In a toy's reduction gear, power crosses from one countershaft gear to the next by way of an idler on a neighbouring shaft.

Positions from the bulkhead's face, along the shaft:
- Shaft Ø2.5, turning more slowly than the idler; its collar begins at 9.1 mm.
- Countershaft 10 mm away, with two PA6 gears, module 0.5, 20°.
- The first has a wheel at 0.7 to 3.1 mm, tip radius 6.85, which must pass freely, and a driving pinion of 10 teeth at 3.1 to 6.5 mm.
- The second has a wheel of 26 teeth at 6.9 to 9.3 mm, which the idler drives.
- Profile shifts are +0.3 for pinions and -0.3 for wheels.

The idler passes 0.017 N·m at up to 1,440 rpm, greased for life, both ways. 200,000 a year.

With 10 mm between the shafts and module 0.5, each pair has 40 teeth in all. So the idler needs a wheel of 30 for the 10-tooth pinion and a pinion of 14 for the 26-tooth wheel. Tooth loads are only 0.017 / 0.0075 = 2.3 N and 0.017 / 0.0035 = 4.9 N. Acetal takes them easily and runs well against the nylon gears.

Both sets of teeth are moulded in one piece, 8.6 mm long, which leaves 0.5 mm of float before the collar. The wheel's face is 2.4 mm and the pinion's 2.8 mm.

A long hub puts the wheel in its place. Beside the first countershaft wheel there is only 10 - 6.85 = 3.15 mm, so the hub is about 5.6 mm across and clears it by 0.3 mm. Its last 0.8 mm is thinner: this end rubs on the bulkhead, and the mould's gate mark stays back on the shoulder. The bore is 2.6 mm.

CAD program (build123d, mm):

```python
"""Idler gear."""

import math
from build123d import *

DRAFT = 1.0
MODULE = 0.5
SHIFT = 0.3
PINION_ADDENDUM = 0.96
PINION_BACKLASH = 0.03
WHEEL_BACKLASH = 0.07
FACE = 2.4
Z_WHEEL = 30
Z_IDLER = 14
ROOT_FILLET = 0.2
RUN_PLAY = 0.1
HUB_D = 4
GATE_STEP, GATE_POCKET = (5.6, 0.8), (2.4, 0.7)  # diameter and depth of what keeps a gate's mark off the thrust face
IDLER_HUB = 3.4
IDLER_L = 8.6
TWIST_D = 2.5


def sin(a):
    return math.sin(math.radians(a))


def cos(a):
    return math.cos(math.radians(a))


def tan(a):
    return math.tan(math.radians(a))


def post(x, y, d, root, tip, draft=DRAFT):
    """A round boss or core pin: d across at its tip, and wider toward its root."""
    high = abs(tip - root)
    base = Plane((x, y, root), x_dir=(1, 0, 0), z_dir=(0, 0, tip - root))
    return Solid.make_cone(d / 2 + high * tan(draft), d / 2, high, base) if draft else Solid.make_cylinder(d / 2, high, base)


def teeth(count, z, module=MODULE, shift=None):
    """An involute gear outline at height z, with a tooth on +x."""
    pinion = count < 20
    shift = (SHIFT if pinion else -SHIFT) if shift is None else shift
    addendum, backlash = (PINION_ADDENDUM, PINION_BACKLASH) if pinion else (1, WHEEL_BACKLASH)
    pitch = module * count / 2
    base, root, tip = pitch * cos(20), pitch + module * (shift - 1.25), pitch + module * (shift + addendum)
    involute = lambda r: math.degrees(math.tan(a := math.acos(base / r)) - a)
    half = lambda r: math.degrees((module * (math.pi / 2 + 2 * shift * tan(20)) - backlash) / (2 * pitch)) + involute(pitch) - involute(max(r, base))
    spot = lambda r, a: Vector(r * cos(a), r * sin(a), z)
    low = base if base > root + 0.1 else root
    edges = []
    for k in range(count):
        at, step = 360 * k / count, 360 / count
        for way in (-1, 1):
            edges.append(Edge.make_three_point_arc(*(spot(r, at + way * half(r)) for r in (low, (low + tip) / 2, tip))))
            if low > root:
                edges.append(Edge.make_line(spot(root, at + way * half(low)), spot(low, at + way * half(low))))
        edges.append(Edge.make_line(spot(tip, at - half(tip)), spot(tip, at + half(tip))))
        edges.append(Edge.make_line(spot(root, at + half(low)), spot(root, at + step - half(low))))
    outline = Face(Wire(edges))
    return outline.fillet_2d(ROOT_FILLET, [v for v in outline.vertices() if math.hypot(v.X, v.Y) < root + 0.01]) if module > MODULE else outline


def bore(d, length, lead=0.2):
    """A shaft's hole from z = 0, with a lead-in at both mouths."""
    with BuildPart() as hole:
        with BuildSketch(Plane.XZ):
            Polygon((0, 0), (d / 2 + lead, 0), (d / 2, lead), (d / 2, length - lead), (d / 2 + lead, length), (0, length), align=None)
        revolve(axis=Axis.Z)
    return hole.part


wheel = Z_WHEEL
pinion = Z_IDLER
hub = IDLER_HUB
length = IDLER_L
shaft = TWIST_D
face = FACE
collar = 0.0

with BuildPart() as gear:
    add(post(0, 0, max(HUB_D - 0.4, shaft + 1.2), hub, 0))
    extrude(teeth(wheel, hub), face, dir=(0, 0, 1))
    if hub > GATE_STEP[1]:  # a long hub has a shoulder for the gate; behind a short one the wheel has a pocket
        add(post(0, 0, GATE_STEP[0], hub, GATE_STEP[1]))
    else:
        add(post(HUB_D, 0, GATE_POCKET[0], 0, hub + GATE_POCKET[1], 10), mode=Mode.SUBTRACT)
    extrude(teeth(pinion, hub + face), length - collar - hub - face, dir=(0, 0, 1))
    if collar:
        add(post(0, 0, HUB_D - 0.2, length - collar, length))
    add(bore(shaft + RUN_PLAY, length), mode=Mode.SUBTRACT)

result = gear.part
```
